Housing for a size 6 valve that reverses hydraulic cylinders. Datum: solenoid end, centre line, mounting face (mm).

- Subplate: M5 x 25 bolts at (13, ±15.5) and (53.5, ±16.25), 9 Nm, 8 engaged. Ports A (25.7, 0), B (43.2, 0), P (34.5, -10.4), T (34.5, 10.4), 7.5 at most, O-rings 9.25 x 1.78.
- Steel spool: 12 across, 12 µm play, axis at z 23. A opens to it at x 23–28, B at 40–45, P between, T outside. Its end washers, 13.5 across, sweep x 7.8–12 and 56–60.2.
- Solenoid and end plug: M16 x 1 noses up to 7.8 long, O-rings 14 x 1.8, seating at x 0 and 68. A 44 mm coil bears on x 0.
- Nameplate on top: M3 x 6 screws at (8.5, 0), (59.5, 0).

P, A and B see 315 bar, T and both ends 160, at 80 l/min and 60 °C. Valve pitch is 50 mm. 20,000 a year.

Oil must pass round a 12 mm bore in rooms that no drill reaches, so the body is sand cast round a core. Aluminium would grow about 5 µm more than the steel spool between 20 and 60 °C, out of 12 µm play; ductile iron keeps the fit.

The P, A and B galleries are 19 mm across and the two tank galleries 16 mm. An arch over the bore joins the tank galleries, and a side passage leads down to T. The edges at A and B are cut, since they meter the oil, and so are those of the tank galleries. P's gallery does not meter and stays as cast.

The bore opens to 15 mm at x 12.5 and 55.5, which clears the washers by 0.5 mm endwise. Bolt seats 17 mm up leave 8 mm of bolt for the subplate, and 3.3 mm of iron beside the end chamber.

The bolts clamp with 4 x 9 / (0.2 x 0.005) = 36 kN. The ports lift with 2 x 121 mm² x (31.5 + 16) MPa = 11.5 kN.

CAD program (CadQuery, mm):

```python
"""Body."""

from math import atan2, degrees, hypot, radians, sqrt, tan
import cadquery as cq

POINT = tan(radians(20)) / 2  # length of a 140 degree drill's point, in diameters
BODY_L, BODY_W, BODY_H, BODY_R, AXIS_Z = 68, 46, 46, 2, 23
BOLT_X = 13
BOLTS = [(BOLT_X, 15.5), (BOLT_X + 40.5, 16.25), (BOLT_X + 40.5, -16.25), (BOLT_X, -15.5)]  # ISO 4401-03 (NG6)
MID_X, PORT_X = BODY_L / 2, BOLT_X + 21.5
PORTS = {"P": (PORT_X, -10.4), "A": (BOLT_X + 12.7, 0), "T": (PORT_X, 10.4), "B": (BOLT_X + 30.2, 0)}  # ISO 4401-03
BOLT_D, BOLT_BORE, BOLT_SEAT_Z = 5.3, 9.4, 17  # seats for M5 x 25
PORT_D, PORT_DEPTH, RECESS_D, RECESS_DEPTH = 7.4, 11, 12.4, 1.4
PANELS = [(29, 10, 34.5), (9, 9, 9.5)]  # cast panels in the front: length, height, z of the middle
PANEL_DEPTH = 0.8
BORE_D, GALLERY_D, TANK_D, GALLERY_W, WORK_PITCH, TANK_PITCH = 12, 19, 16, 4, 8.5, 16.8  # galleries T A P B T
METER_D, METER_W, METER_AT = 14.2, 5, (-TANK_PITCH, -WORK_PITCH, WORK_PITCH, TANK_PITCH)  # cut edges of the galleries
ARCH_IN, ARCH_OUT, ARCH_W, PASSAGE_W, LEG_W = 13.5, 19, 13, 9, 11  # cored passages
BORE_HALF, CHAMBER_D, CAVITY_TAP = 21.5, 15, 9.3  # the bore's ends keep 3 of iron to the bolts' counterbores
SEAT_OVER, SEAT_DEPTH, LEAD_IN, LEAD_ANGLE = 0.9, 2.5, 0.5, 30  # O-ring seats, wider than their threads
PLATE_SCREWS = [(BODY_L / 2 + side * 25.5, 0) for side in (-1, 1)]
SCREW_D = 3
SCREW_CORE = 2.5
PLATE_TAP, PLATE_DRILL = 6.5, 8.5
NOSE_D = 16


def turned(*points):
    """A round piece about z, from (diameter, z) corners of its half section."""
    half = cq.Workplane("XZ").polyline([(d / 2, z) for d, z in points]).close()
    return half.revolve(360, (0, 0), (0, 1))


def drilled(d, depth):
    """A blind hole along -z, with the drill's point."""
    return turned((0, 0), (d, 0), (d, -depth), (0, -depth - d * POINT))


def outward(length):
    """On the spool axis, this far out from the body, z toward the solenoid."""
    return cq.Location((-length, 0, AXIS_Z), (0, 1, 0), -90)


def inward(x):
    """On the spool axis, z toward the end plug."""
    return cq.Location((x, 0, AXIS_Z), (0, 1, 0), 90)


def across(x):
    return cq.Workplane("YZ", origin=(x, 0, AXIS_Z))


def port_gallery(x, port_y):
    """A round gallery with its leg to a port, all edges rounded."""
    r, w, blend = GALLERY_D / 2, LEG_W / 2, 3
    drop = AXIS_Z - PORT_DEPTH
    leg = hypot(port_y, drop)
    blend_y = -sqrt((r + blend) ** 2 - (w + blend) ** 2)
    tx, ty = (w + blend) * r / (r + blend), blend_y * r / (r + blend)
    return (
        across(x - GALLERY_W / 2)
        .moveTo(-tx, ty)
        .threePointArc((0, r), (tx, ty))
        .tangentArcPoint((w, blend_y), relative=False)
        .lineTo(w, -leg)
        .threePointArc((0, -leg - w), (-w, -leg))
        .lineTo(-w, blend_y)
        .tangentArcPoint((-tx, ty), relative=False)
        .close()
        .extrude(GALLERY_W)
        .faces("|X")
        .edges()
        .fillet(1)
        .rotate((0, 0, AXIS_Z), (1, 0, AXIS_Z), degrees(atan2(port_y, drop)))
    )


def galleries():
    """The cored rooms: five galleries, the legs to P, A and B, and the tank arch."""
    inside = (
        cq.Workplane("XY")
        .box(2 * TANK_PITCH - GALLERY_W, ARCH_W, ARCH_IN, centered=(True, True, False))
        .edges("|Y and >Z")
        .fillet(4)
    )
    rooms = (
        cq.Workplane("XY")
        .box(2 * TANK_PITCH + GALLERY_W, ARCH_W, ARCH_OUT, centered=(True, True, False))
        .edges("|Y and >Z")
        .fillet(8)
        .cut(inside)
        .translate((MID_X, 0, AXIS_Z))
    )
    for offset_x in (-TANK_PITCH, TANK_PITCH):
        rooms = rooms.union(across(MID_X + offset_x - GALLERY_W / 2).circle(TANK_D / 2).extrude(GALLERY_W))
    for offset_x, port in ((-WORK_PITCH, "A"), (0, "P"), (WORK_PITCH, "B")):
        rooms = rooms.union(port_gallery(MID_X + offset_x, PORTS[port][1]))
    return rooms


def tank_way():
    """The cored way from the arch down to T."""
    r = (ARCH_IN + ARCH_OUT) / 2
    passage = cq.Sketch().rect(PASSAGE_W, ARCH_OUT - ARCH_IN - 0.4).vertices().fillet(2)
    return (
        cq.Workplane("XZ", origin=(MID_X, 0, AXIS_Z + r))
        .placeSketch(passage)
        .revolve(148, (0, -r), (-1, -r))
    )


def panel(length, height, z):
    outline = cq.Sketch().rect(height, length).vertices().fillet(1)
    return (
        cq.Workplane("ZX", origin=(BODY_L / 2, -BODY_W / 2, z))
        .placeSketch(outline)
        .extrude(PANEL_DEPTH, taper=20)
    )


body = (
    cq.Workplane("XY")
    .box(BODY_L, BODY_W, BODY_H, centered=(False, True, False))
    .edges("|Z")
    .fillet(BODY_R)
)
for length, height, z in PANELS:
    body = body.cut(panel(length, height, z))
body = body.cut(galleries().union(tank_way()))

# the spool bore
body = body.cut(across(0).circle(BORE_D / 2).extrude(BODY_L))
for x in METER_AT:
    body = body.cut(across(MID_X + x - METER_W / 2).circle(METER_D / 2).extrude(METER_W))

# the cavities at its ends
seat = NOSE_D + SEAT_OVER
lead_depth = LEAD_IN / tan(radians(LEAD_ANGLE))
cavity = turned(
    (0, 0),
    (seat + 2 * LEAD_IN, 0),
    (seat, -lead_depth),
    (seat, -SEAT_DEPTH),
    (NOSE_D, -SEAT_DEPTH),
    (NOSE_D, -CAVITY_TAP),
    (CHAMBER_D, -CAVITY_TAP),
    (CHAMBER_D, BORE_HALF - MID_X),
    (0, BORE_HALF - MID_X),
).val()
body = body.cut(cq.Workplane(obj=cavity.moved(outward(0))))
body = body.cut(cq.Workplane(obj=cavity.moved(inward(BODY_L))))
lead = turned((0, 0), (BORE_D + 2 * LEAD_IN, 0), (BORE_D, -lead_depth), (0, -lead_depth)).val()
body = body.cut(cq.Workplane(obj=lead.moved(outward(BORE_HALF - MID_X))))

# bolts and plate screws, from the top
top = cq.Workplane("XY", origin=(0, 0, BODY_H))
body = body.copyWorkplane(top).pushPoints(BOLTS).cboreHole(BOLT_D, BOLT_BORE, BODY_H - BOLT_SEAT_Z)
body = body.copyWorkplane(top).pushPoints(PLATE_SCREWS).hole(SCREW_D, PLATE_TAP)
for x, y in PLATE_SCREWS:
    body = body.cut(drilled(SCREW_CORE, PLATE_DRILL).translate((x, y, BODY_H)))

# ports, from below
port_drill = drilled(PORT_D, PORT_DEPTH).rotate((0, 0, 0), (1, 0, 0), 180)
for x, y in PORTS.values():
    body = body.cut(cq.Workplane("XY").center(x, y).circle(RECESS_D / 2).extrude(RECESS_DEPTH))
    body = body.cut(port_drill.translate((x, y, 0)))

result = body
```
